- Slide-in tray for a drone's two batteries; changed without tools, in gloves.
- Datum: y = 0 at the face where the power connector is mounted, y toward the tail; z = 0 at the body's underside.
- Packs: two, each 65 x 200 x 90 mm and 2.55 kg, at x = ±33, y = 12 to 212, held by 18 mm straps lengthwise.
- Rails on the body: slots 2.4 mm high, from z = −11 to −8.6. They open inward at x = ±73.5 and end at ±84.8. The rails run from y = −22 to 218.
- A 4 mm spring pin locks at x = 80.5, y = 98.
- Connector: M3 at x = ±28, z = −33 ± 18. Fuse: M3 at x = ±31, z = −82. Both sit on the front, with leads from the packs.
- Grip: rubber edge trim, 60 mm long and 8 mm thick, on the top edge of the hand slot; it hangs 4 mm into the slot.
- About 5.8 kg loaded, 2 g in a landing.
- Washed daily. 300 a year.

The tray is one cross-shaped blank of 2 mm 5052, folded up on four sides. The long sides end in lips that run in the rails. Each lip carries half of 114 N over about 210 mm, which bends it with about 4 MPa.

Inside, the tray is 136 mm wide, so two packs have about 2.5 mm to spare on each side. Four slots in the floor pass the straps. Three windows in each long side save weight.

The lips reach x = ±84, 0.8 mm short of the slots' ends. Their front corners taper by 4 mm over 20 mm, to find the rails. A notch 4.6 mm wide takes the lock pin.

The front wall has openings for the packs' leads behind connector and fuse. The rear wall stands 22 mm behind the packs and has a 90 x 26 mm slot, which with its trim leaves gloved fingers 22 mm of height, and 19 mm between trim and packs.

The model, in CadQuery:

```python
"""Battery carrier. The brief's datum lies at y = 50, z = 288 here."""

import math
import cadquery as cq

QUARTERS = {"front left": (1, -1), "rear left": (1, 1), "rear right": (-1, 1), "front right": (-1, -1)}
CLEAR = {3: 3.4, 4: 4.5, 5: 5.5, 6: 6.6}
SHEET = 2
PACK, PACK_Y, PACK_X = (65, 200, 90), 162, 33
TRAY_Y, TRAY_Z, TRAY_TOP, TRAY_W, TRAY_LIP, TRAY_TAB = (50, 286), 184, 279, 140, 84, 128
LIP_TAPER, HAND_Z, HAND_SLOT = (4, 20), 228, (90, 26)
STRAP_W = 18
RAIL_Y = 148
PLUG_Z = 255
PLUG_GRID = (28, 18)
FUSE_Z = 206
FUSE_BOLT_X = 31


def bend(sheet, corners, radius):
    """Round the sheet's edges at these corners of its profile."""

    def at_corner(edge):
        p = sheet.plane.toLocalCoords(edge.Center())
        return any(math.hypot(p.x - x, p.y - y) < 0.01 for x, y in corners)

    return sheet.edges().filter(at_corner).fillet(radius)


SIDES = list(QUARTERS.values())
PLUG_HOLES = [(sx * PLUG_GRID[0], sy * PLUG_GRID[1]) for sx, sy in SIDES]
PLUG_BOLTS = [(x, PLUG_Z + z) for x, z in PLUG_HOLES]
FUSE_BOLTS = [(s * FUSE_BOLT_X, FUSE_Z) for s in (1, -1)]

CATCH_X = 80.5
CATCH_NOTCH = 4.6
STRAP_SLOTS = [(sx * PACK_X, PACK_Y + sy * (PACK[1] / 2 + 1)) for sx in (1, -1) for sy in (1, -1)]

side, (front, rear) = TRAY_W / 2, TRAY_Y
inside, floor, lip = side - SHEET, TRAY_Z + SHEET, TRAY_TOP - SHEET
hand_top = HAND_Z + HAND_SLOT[1] / 2 + 14

# floor, sides and lips
channel = (
    cq.Workplane("XZ", origin=(0, front + 5, 0))
    .polyline([
        (-TRAY_LIP, TRAY_TOP), (-inside, TRAY_TOP), (-inside, floor),
        (inside, floor), (inside, TRAY_TOP), (TRAY_LIP, TRAY_TOP),
        (TRAY_LIP, lip), (side, lip), (side, TRAY_Z),
        (-side, TRAY_Z), (-side, lip), (-TRAY_LIP, lip),
    ])
    .close()
    .extrude(-(rear - front - 10))
)
channel = bend(channel, [(s * inside, TRAY_TOP) for s in (1, -1)] + [(s * side, TRAY_Z) for s in (1, -1)], 2 * SHEET)
channel = bend(channel, [(s * side, lip) for s in (1, -1)] + [(s * inside, floor) for s in (1, -1)], SHEET)

# front and rear tabs
tabs = (
    cq.Workplane("YZ", origin=(-TRAY_TAB / 2, 0, 0))
    .polyline([
        (front, TRAY_TOP), (front, TRAY_Z), (rear, TRAY_Z), (rear, hand_top),
        (rear - SHEET, hand_top), (rear - SHEET, floor), (front + SHEET, floor), (front + SHEET, TRAY_TOP),
    ])
    .close()
    .extrude(TRAY_TAB)
)
tabs = bend(tabs, [(front, TRAY_Z), (rear, TRAY_Z)], 2 * SHEET)
tabs = bend(tabs, [(front + SHEET, floor), (rear - SHEET, floor)], SHEET)

tray = channel.union(tabs)

# side windows
tray = tray.cut(
    cq.Workplane("YZ", origin=(-TRAY_W, (front + rear) / 2, (TRAY_Z + TRAY_TOP) / 2))
    .rarray(70, 1, 3, 1)
    .rect(54, 56)
    .extrude(2 * TRAY_W)
    .edges("|X")
    .fillet(10)
)

tray = tray.cut(
    cq.Workplane("XY", origin=(0, 0, TRAY_Z))
    .pushPoints(STRAP_SLOTS)
    .slot2D(STRAP_W + 1 + 3, 3)
    .extrude(SHEET)
)

# for the packs' leads
tray = tray.cut(
    cq.Workplane("XZ", origin=(0, front, PLUG_Z)).rect(46, 34).extrude(-SHEET).edges("|Y").fillet(6)
)
tray = tray.cut(cq.Workplane("XZ", origin=(0, front, FUSE_Z)).slot2D(46, 18).extrude(-SHEET))

# for a hand
tray = tray.cut(cq.Workplane("XZ", origin=(0, rear, HAND_Z)).slot2D(*HAND_SLOT).extrude(SHEET))

tray = tray.cut(
    cq.Workplane("XZ", origin=(0, front, 0))
    .pushPoints(PLUG_BOLTS + FUSE_BOLTS)
    .circle(CLEAR[3] / 2)
    .extrude(-SHEET)
)

# the lips' tapered front corners, and the catch's notch
for sx in (1, -1):
    tray = tray.cut(
        cq.Workplane("XY", origin=(0, front + 5, TRAY_TOP))
        .polyline([(sx * (TRAY_LIP - LIP_TAPER[0]), 0), (sx * TRAY_LIP, 0), (sx * TRAY_LIP, LIP_TAPER[1])])
        .close()
        .extrude(-SHEET)
    )
tray = tray.cut(
    cq.Workplane("XY", origin=(TRAY_LIP, RAIL_Y, TRAY_TOP))
    .rect(2 * (TRAY_LIP - CATCH_X) + CATCH_NOTCH + 1, CATCH_NOTCH)
    .extrude(-SHEET)
    .edges("|Z")
    .fillet(1)
)

result = tray
```
